- This plate closes the right end of a welded fork carriage and carries two guide bars, an actuator and a position transducer.
- Datum: its inner face (x, outward), middle of the fork shanks (y, rearward), forks' underside (z); mm.
- Bars: 35 diameter, y 70, z 303 and 551. They slide in from outside, must be held lengthwise, and need 1 mm of freedom either way in y, because the forks set their depth. Together they press down with up to 9.2 kN.
- Top beam: underside at z 586. Lower beam: its end meets the inner face, y 92 to 182, z 216 to 250.
- Actuator: 36 diameter, spigot 20 x 8, M10 thread in its end, at y 70, z 489; pushes and pulls with 4 kN at peak.
- Transducer: 25 diameter, M6 thread in its end, at y 113, z 485.
- Cable splitter: 22 wide, 24 high, held on the rear edge by one M3 screw at x 8, z 497.
- Fork stop: 1 mm past the right fork's travel, its pad of 12 diameter meets the inner face at y 72, z 268.
- Dust and drips; 200 needed yearly.

Everything here is located by holes in one thick plate, so I flame cut it from S355 and mill both faces to 30 mm before welding.

The bar seats are slots 35.3 high and 37.3 long. A bar lies on the floor, which fixes its height, and can move 1 mm either way in depth, so welding distortion up to that much does no harm in depth. In height the floors must line up, so the frame is welded with mandrels in the seats. A 1 mm chamfer on the outer side leads the bars in. The plate runs from y 38 to 102, which leaves 13 mm of steel on both sides of a seat. An 8 mm hole from the rear edge crosses each bar for a spring pin.

The actuator stands on a milled spot with a 20 mm seat for its spigot. Its M10 head is sunk 11 mm outside, and 9.5 mm of plate remains between the two. A lug carries the rear edge back to y 127 for the transducer. The foot steps back to y 92 to 142 to meet the lower beam.

CAD program (build123d, mm):

```python
"""Right plate."""

from build123d import *

EDGE = 0.5
PITCH = {3: 0.5, 4: 0.7, 5: 0.8, 6: 1, 8: 1.25, 10: 1.5, 12: 1.75}  # ISO 261 coarse
CORE = {3: 2.5, 4: 3.3, 5: 4.2, 6: 5, 8: 6.8, 10: 8.5, 12: 10.2}  # tap drills
CLEAR = {3: 3.4, 4: 4.5, 5: 5.5, 6: 6.6, 8: 9, 10: 11, 12: 13.5}  # ISO 273 medium
TAP_DEPTH = {3: 8, 4: 9, 5: 11, 6: 12, 8: 16, 12: 24}  # of blind threads
FRAME_W, SIDE_T = 1120, 30
INNER_X = FRAME_W / 2 - SIDE_T
LOW_FRONT = 92
TOP_LOW = 586
LOW_OUT = (204, 250)
LOW_END_CHAMFER = 12
SIDE_FRONT, SIDE_REAR, SIDE_CHAMFER = 38, 102, 8
SIDE_FOOT, SIDE_KNEE = LOW_OUT[0] + LOW_END_CHAMFER, 272
SIDE_HEEL = 142  # rear edge of the foot
BAR_D, BAR_Y, BAR_Z = 35, 70, (303, 551)
BAR_SEAT, BAR_FLOAT = 35.3, 1  # a bar lies on the floor of oblong seats and finds its depth from the carriers, so the seats are cut before welding
BAR_LEAD_IN = 1  # on the right of each seat, from where the bars come in
BAR_PIN = (8, 60)
LEAD_D, MAIN_D, MOTOR_LEAD_D = 5, 6, 9  # leads of the forks and the lift; of the transducers and the supply; of the fork motors
CLIP_BAND = 1.2
CLIP_ARM, CLIP_LIE = ({d: d / 2 + more for d in (LEAD_D, MAIN_D, MOTOR_LEAD_D)} for more in (8, CLIP_BAND))  # a cable's axis from the screw and from the face
MOTOR_RISE_X = 555
MOTOR_CLIP = (INNER_X - MOTOR_RISE_X + CLIP_ARM[MOTOR_LEAD_D], 455)  # cable clip on the left plate's rear edge, which this plate does not have: from the inner face, and height
PLATE_SPLITTER = (8, 497)  # on a side plate's rear edge: from its inner face, and height
ACT_Z = (365, 489)
SPOT_T, ACT_SPOT, GAUGE_SPOT = 1, 38, 30  # milled seats on the side plates, by which the welding fixture holds them
SPIGOT, SPIGOT_SEAT = (20, 8), SPOT_T + 8.5  # diameter, length; depth of its seat
BASE_BORE = (18, 11)  # counterbore of the base screw
GAUGE_AT = ((68, 421), (113, 485))  # y, z; the second lies behind the upper actuator
GAUGE_BORE, GAUGE_LUG = (11, 7), 20  # counterbore, and the right plate's lug
REAR_EDGES = (SIDE_REAR, GAUGE_AT[1][0] + 14)  # of the left plate, and of that lug
RIGHT = (1, 0, 0)
LEFT = (-1, 0, 0)
REAR = (0, 1, 0)
HANG = (Align.CENTER, Align.CENTER, Align.MAX)


def facing(point, way):
    """A place whose z axis points along way."""
    return Plane(point, x_dir=REAR if abs(way[0]) == 1 else RIGHT, z_dir=way).location


def drilled(points, way, d, depth):
    with Locations(*[facing(p, way) for p in points]):
        Cylinder(d / 2, depth, align=HANG, mode=Mode.SUBTRACT)


def tapped(points, way, d, depth=None):
    """Blind threads, with two pitches of the tap drill's hole below them."""
    depth = depth or TAP_DEPTH[d]
    drilled(points, way, d, depth)
    drilled(points, way, CORE[d], depth + 2 * PITCH[d])


def sunk(points, way, d, mouth, depth):
    """Holes with a 90 degree countersink or lead-in."""
    drilled(points, way, d, depth)
    with Locations(*[facing(p, way) for p in points]):
        Cone(d / 2, mouth / 2, (mouth - d) / 2, align=HANG, mode=Mode.SUBTRACT)


def outline(plane, corners):
    """A polygon on a plane; a corner's third number is its radius."""
    with BuildSketch(plane) as sketch:
        with BuildLine():
            Polyline([c[:2] for c in corners], close=True)
        make_face()
        for u, v, radius in [c for c in corners if len(c) == 3]:
            fillet(sketch.vertices().sort_by_distance((u, v, 0))[0], radius)
    return sketch.sketch


def bar_seat(x, z):
    with BuildSketch(Plane.YZ.offset(x)) as seat:
        with Locations((BAR_Y, z + (BAR_SEAT - BAR_D) / 2)):
            SlotCenterToCenter(2 * BAR_FLOAT, BAR_SEAT)
    return seat.sketch


def bar_hole(piece, right, z, width):
    """A seat through a piece whose right face lies at x = right."""
    extrude(bar_seat(right, z), width, dir=LEFT, mode=Mode.SUBTRACT)
    chamfer(piece.edges(Select.LAST).group_by(Axis.X)[-1], BAR_LEAD_IN)


def side_plate_outline(level):
    z = GAUGE_AT[level][1]
    lug = [(SIDE_REAR, z - 2 * GAUGE_LUG, 10), (REAR_EDGES[1], z - GAUGE_LUG, 10), (REAR_EDGES[1], z + GAUGE_LUG, 10), (SIDE_REAR, z + 2 * GAUGE_LUG, 10)]
    return outline(Plane.YZ, [(LOW_FRONT, SIDE_FOOT), (SIDE_HEEL, SIDE_FOOT), (SIDE_HEEL, LOW_OUT[1] + 3, 5), (SIDE_REAR, SIDE_KNEE + 5, 10), *lug * level, (SIDE_REAR, TOP_LOW),
                              (SIDE_FRONT + SIDE_CHAMFER, TOP_LOW), (SIDE_FRONT, TOP_LOW - SIDE_CHAMFER), (SIDE_FRONT, SIDE_KNEE), (LOW_FRONT, LOW_OUT[1] - 5, 10)])


level = 1

out, inward = (RIGHT, LEFT) if level else (LEFT, RIGHT)
outer = out[0] * SIDE_T
with BuildPart() as plate:
    extrude(side_plate_outline(level), SIDE_T, dir=out)
    for z in BAR_Z:
        bar_hole(plate, max(outer, 0), z, SIDE_T)
    drilled([(outer, BAR_Y, ACT_Z[level])], out, CLEAR[10], SIDE_T)
    drilled([(outer, BAR_Y, ACT_Z[level])], out, *BASE_BORE)
    drilled([(0, BAR_Y, ACT_Z[level])], inward, ACT_SPOT, SPOT_T)
    sunk([(out[0] * SPOT_T, BAR_Y, ACT_Z[level])], inward, SPIGOT[0], SPIGOT[0] + 2 * EDGE, SPIGOT_SEAT - SPOT_T)
    drilled([(0, *GAUGE_AT[level])], inward, GAUGE_SPOT, SPOT_T)
    drilled([(outer, *GAUGE_AT[level])], out, CLEAR[6], SIDE_T)
    drilled([(outer, *GAUGE_AT[level])], out, *GAUGE_BORE)
    tapped([(out[0] * PLATE_SPLITTER[0], REAR_EDGES[level], PLATE_SPLITTER[1])], REAR, 3)
    if level:
        drilled([(outer / 2, SIDE_REAR, z) for z in BAR_Z], REAR, BAR_PIN[0], SIDE_REAR - SIDE_FRONT)
    else:
        tapped([(MOTOR_CLIP[0], SIDE_REAR, MOTOR_CLIP[1])], REAR, 4)

result = plate.part
```
